We need the sealed lid of an outdoor wall charger, under a separate decorative cover. Datum: housing's lower edge, centre, at the wall; X right, Y up, Z outward, mm.

- Outline 331.5 × 480, corners R25. Front face at Z 138.5, sweeping to Z 82.5 below Y 50.
- Body rim 6.5 behind that face; foam 5 × 5, glued to the lid, goes between. The rim's outer edge runs at X ±161.35 and Y 4.4–469, corners R20.6, and steps in to X 144 beside the socket panel. Screw seats: (−143,350), (95,322), (−143,215), (125,180) at Z 115; (±143,75), (±38,23) at Z 68; (0,455), (±140,455) at Z 135.5. Screws are 4.2 mm, each on a 9 mm sealing washer.
- Socket panel fills the right edge, Y 146–360, outside X 161.5.
- Cover: two loops at X ±89, 24 wide, inner face Y 476.2, with 17 mm windows at Z 124.4–136.5; two 3.5 mm screws from below at X ±100, Z 89.5.
- Stop button at (0,29.5): screws at X ±23, lamps 13.5 above and below, circuit board 6.5 behind the face. Its 3 mm stem passes through a silicone diaphragm, 38 across with ears round the screws, which is clamped on the lid's front and seals all the holes here.

IP54, −30 to 50 °C; 20,000 yearly.

This piece keeps the rain out, so everything serves an even squeeze on the foam. With a 3 mm skin the gap to the rim is 3.5 mm, and 5 mm foam is pressed by 30%. Screw wells reach back to the deep seats and stop there, so tightening harder does not crush the gasket. A thin rib just inside the foam keeps it in line.

I mould it in PC-ABS V0. A band 19 mm deep runs round the edge and stiffens the skin. A lip 8 mm high on the front stiffens it too and leads the cover on; with its draft it is about 2.5 mm thick at the bottom, but only 1.2 to 1.4 mm along the top. At the top, two barbs catch the cover's loops. Two bosses at the bottom take its screws, and slides form them.

Behind the stop button, two 7 mm bosses hold the circuit board at its distance, with small holes for the lamps. The right edge is notched for the socket panel.

The model, in CadQuery:

```python
"""Front frame."""

from math import atan, cos, radians, sin, tan
import cadquery as cq

WIDTH, HEIGHT, DEPTH, CORNER = 331.5, 480, 170, 25
WALL, DRAFT, PLAY = 3, 0.6, 0.3
SEAM, SWEEP, KNEES, KNEE_R = 138.5, 56, (198.5, 71), 100  # the S-curve where cover and frame meet
LOW_SEAM = SEAM - SWEEP
BAND = 19
GASKET = 5
BODY_IN = 4.4
TRAY_TOP = 469
BODY_SIDE = WIDTH / 2 - BODY_IN
PILLARS = [(-143, 350, 115), (95, 322, 115), (-143, 215, 115), (125, 180, 115),
           (-143, 75, 68), (143, 75, 68), (-38, 23, 68), (38, 23, 68)]
TRAY_BOSSES = [(x, 455, SEAM - WALL) for x in (-140, 0, 140)]
HOOKS_X, HOOK_W, HOOK_Y, BARB_Z = (-89, 89), 26, 476.2, SEAM - 14
COVER_SCREWS_X, COVER_SCREW_Z = (-100, 100), LOW_SEAM + 7
STOP_AT = (0, 29.5, LOW_SEAM)
STOP_SCREWS, LEDS = [(-23, 0), (23, 0)], [(0, 13.5), (0, -13.5)]
STOP_BOARD_Z = -6.5
SIDE = cq.Vector(165, 287, 68)
PANEL_Y = (-141, 73)
PANEL_STEP = -3.5
SHELF = -21
CASE = 2.5
BAY_Y = [SIDE.y + y for y in PANEL_Y]
SEAT_IN = SIDE.x + SHELF - CASE  # inner face of the body behind the socket panel


def about(size, middle=0):
    return middle - size / 2, middle + size / 2


def grown(span, by):
    return span[0] - by, span[1] + by


def block(xs, ys, zs, r=0, draft=DRAFT):
    """The outline at the first level, narrowing toward the second."""
    outline = cq.Sketch().rect(xs[1] - xs[0], ys[1] - ys[0])
    if r:
        outline = outline.vertices().fillet(r)
    height = zs[1] - zs[0]
    plane = cq.Plane((sum(xs) / 2, sum(ys) / 2, zs[0]), (1, 0, 0), (0, 0, height))
    return cq.Workplane(plane).placeSketch(outline).extrude(abs(height), taper=draft)


def pegs(places, d, zs, draft=DRAFT):
    """Round bosses or holes, d across at the first level."""
    end = d / 2 - abs(zs[1] - zs[0]) * tan(radians(draft))
    peg = (
        cq.Workplane("XZ")
        .polyline([(0, zs[0]), (d / 2, zs[0]), (end, zs[1]), (0, zs[1])])
        .close()
        .revolve(360, (0, 0, 0), (0, 1, 0))
        .val()
    )
    return cq.Workplane("XY").pushPoints([place[:2] for place in places]).eachpoint(lambda at: peg.moved(at))


def blade(xs, *corners, drafted=False):
    """A profile of (Y, Z) corners across the span xs; if drafted, it thins from the first corner's level to the second's."""
    solid = cq.Workplane("YZ", origin=(xs[0], 0, 0)).polyline(corners).close().extrude(xs[1] - xs[0])
    if drafted:
        solid = solid.intersect(block(xs, about(2 * HEIGHT + 20), (corners[0][1], corners[1][1])))
    return solid


def s_curve(back):
    """Side view of all that lies more than this far behind the seam."""
    slope = atan(SWEEP / (KNEES[0] - KNEES[1]))
    rise = back * tan(slope / 2)
    z = SEAM - back
    upper, lower = (KNEES[0] + rise, z), (KNEES[1] + rise, z - SWEEP)
    # from each knee's corner to the ends of its arc
    a, b = (KNEE_R - back) * tan(slope / 2), (KNEE_R + back) * tan(slope / 2)
    return (
        cq.Workplane("YZ", origin=(-WIDTH, 0, 0))
        .moveTo(2 * HEIGHT, z)
        .lineTo(upper[0] + a, z)
        .tangentArcPoint((upper[0] - a * cos(slope), upper[1] - a * sin(slope)), relative=False)
        .lineTo(lower[0] + b * cos(slope), lower[1] + b * sin(slope))
        .tangentArcPoint((lower[0] - b, lower[1]), relative=False)
        .lineTo(-HEIGHT, z - SWEEP)
        .lineTo(-HEIGHT, 0)
        .lineTo(2 * HEIGHT, 0)
        .close()
    )


def behind(back):
    return s_curve(back).extrude(2 * WIDTH)


def layer(inset, backs):
    """The front's drafted outline, between two distances behind the seam."""
    return (
        block(about(WIDTH - 2 * inset), (inset, HEIGHT - inset), (LOW_SEAM - BAND - 1, DEPTH + 1), CORNER - inset)
        .intersect(behind(backs[0]))
        .cut(behind(backs[1]))
    )


def edges_along(solid, back):
    """The outer edges of a layer that follow one S-curve."""
    curve = behind(back).val()

    def follows(edge):
        p = edge.positionAt(0.5)
        outer = abs(p.x) > 1 or not 1 + WALL < p.y < HEIGHT - WALL
        return outer and curve.distance(cq.Vertex.makeVertex(p.x, p.y, p.z)) < 0.01

    return solid.edges().filter(follows)


def rim_line(inset):
    """The body's rim, which steps in behind the socket panel."""
    body = block(about(2 * (BODY_SIDE - inset)), grown((BODY_IN, TRAY_TOP), -inset), (0, DEPTH), CORNER - BODY_IN - inset, 0)
    return body.cut(block((SEAT_IN + WALL - inset, WIDTH), grown(BAY_Y, inset), (0, DEPTH), 1 + inset, 0))


def rim_strip(insets, backs):
    return rim_line(insets[0]).cut(rim_line(insets[1])).intersect(behind(backs[0])).cut(behind(backs[1]))


# stiffens the lid and leads the cover on
lip = layer(BODY_IN, (-8, 1)).cut(block(about(WIDTH - 13), grown((0, HEIGHT), -6.5), (SEAM + 9, 0), CORNER - 6.5))
band = layer(0, (0, BAND))
frame = (
    edges_along(band, BAND).fillet(2.2)
    .cut(layer(WALL, (WALL, BAND + 0.5)))
    .union(lip)
    .union(rim_strip((GASKET + 0.2, GASKET + 2), (1, WALL + 2.6)))
    .cut(blade((SIDE.x + PANEL_STEP - 0.2, WIDTH), (BAY_Y[0], LOW_SEAM), (BAY_Y[0] - 0.9, DEPTH), (BAY_Y[1] + 0.7, DEPTH), (BAY_Y[1] - 0.2, LOW_SEAM)))
)
for x in HOOKS_X:
    frame = (
        frame
        .union(block(about(HOOK_W + 5, x), (HOOK_Y - WALL, HEIGHT - WALL), (SEAM - 1, SEAM - BAND)))
        .cut(blade(about(HOOK_W, x), (HEIGHT, SEAM + 10), (HEIGHT, SEAM - BAND), (HOOK_Y - 0.1, SEAM - BAND), (HOOK_Y - 0.05, BARB_Z), (HOOK_Y - 0.4, SEAM + 10), drafted=True))
        .union(blade(about(HOOK_W - 10, x), (HOOK_Y - PLAY, BARB_Z + 4), (HOOK_Y - PLAY, BARB_Z), (HOOK_Y + 1.2, BARB_Z)))
    )
for x, y, z in PILLARS:  # screw wells
    frame = (
        frame
        .union(pegs([(x, y)], 15, (z, DEPTH), -1).intersect(behind(1)))
        .cut(pegs([(x, y)], 10, (z + WALL, DEPTH), -1).intersect(behind(-1)))
    )
frame = frame.cut(pegs(PILLARS + TRAY_BOSSES, 5.2, (0, DEPTH), 0))
for x in COVER_SCREWS_X:
    frame = (
        frame
        .cut(block(about(12, x), (0, 11), (SEAM, LOW_SEAM)))
        .union(block(about(14, x), (11.5, 14.3), (LOW_SEAM, COVER_SCREW_Z + 4)))
    )
cover_screws = [(x, 0) for x in COVER_SCREWS_X]
frame = (
    frame
    .union(pegs(cover_screws, 7.4, (-12, -WALL)).rotate((0, 0, 0), (1, 0, 0), 90).translate((0, PLAY, COVER_SCREW_Z)))
    .cut(pegs(cover_screws, 2.9, (-WALL, -15)).rotate((0, 0, 0), (1, 0, 0), 90).translate((0, PLAY, COVER_SCREW_Z)))
    .union(pegs(STOP_SCREWS, 7, (-1, STOP_BOARD_Z)).translate(STOP_AT))
    .cut(pegs(STOP_SCREWS + LEDS, 3.2, (1, STOP_BOARD_Z), 0).translate(STOP_AT))
    .cut(pegs([(0, 0)], 17, (1, -WALL), 0).translate(STOP_AT))
)

result = frame
```
